Please draw the lug that holds the lower end of a linear actuator to a robot's frame; a pair straddles the actuator.

The frame member is a steel tube, 25.4 mm square with a 1.2 mm wall, lying crosswise. Datum: the actuator's pin centre, 16.5 mm above the tube's top face and over its middle. The pin has a 10 mm shoulder, 40 mm long, and passes through both lugs. The actuator's eye is 28 mm wide and 11 mm in radius; leave 1 mm free on each side of it. The actuator rocks by less than 3°.

With an opponent hanging on the arm, the pair is pulled upward with 3.5 kN. The actuator's case overhangs both lugs, from 17 mm above the pin. Stay within 15 mm of the pin at the top, and within 20 mm fore and aft. Dry, dusty surroundings. We need two a year.

Each lug takes half the pull, 1.75 kN, and must pass it into a thin-walled tube. I make it 25.4 mm wide, the tube's full width, so that its weld reaches both side walls. A narrower lug would pull on the middle of the 1.2 mm top wall.

It is laser-cut from 4.76 mm S355. Two of them with the 30 mm gap measure 39.5 mm, which the 40 mm shoulder just spans. Beside the hole, (25.4 - 10.3) × 4.76 = 72 mm² carries 24 MPa; the pin presses on the hole with 37 MPa.

The hole is cut small and drilled to 10.3 mm. A jig pin through both lugs keeps them in line during welding. The top ends 12.7 mm above the pin, with 12 mm corner radii.

The model, in build123d:

```python
"""Anchor lug. The origin is the actuator's lower pin."""

from build123d import *

BASE = 25.4
THICK = 4.76
ANCHOR_H = 16.5
ANCHOR_HOLE = 10.3


def outline(plane, corners):
    """A polygon of corners (u, v), or (u, v, radius) where one is rounded."""
    with BuildSketch(plane) as shape:
        with BuildLine():
            Polyline(*[corner[:2] for corner in corners], close=True)
        make_face()
        for u, v, *radius in corners:
            if radius:
                fillet(shape.vertices().sort_by_distance((u, v, 0))[0], radius[0])
    return shape.sketch


with BuildPart() as lug:
    extrude(outline(Plane.XY, [(-BASE / 2, -ANCHOR_H), (BASE / 2, -ANCHOR_H), (BASE / 2, BASE / 2, 12), (-BASE / 2, BASE / 2, 12)]), THICK, dir=(0, 0, 1))
    Hole(ANCHOR_HOLE / 2)

result = lug.part
```
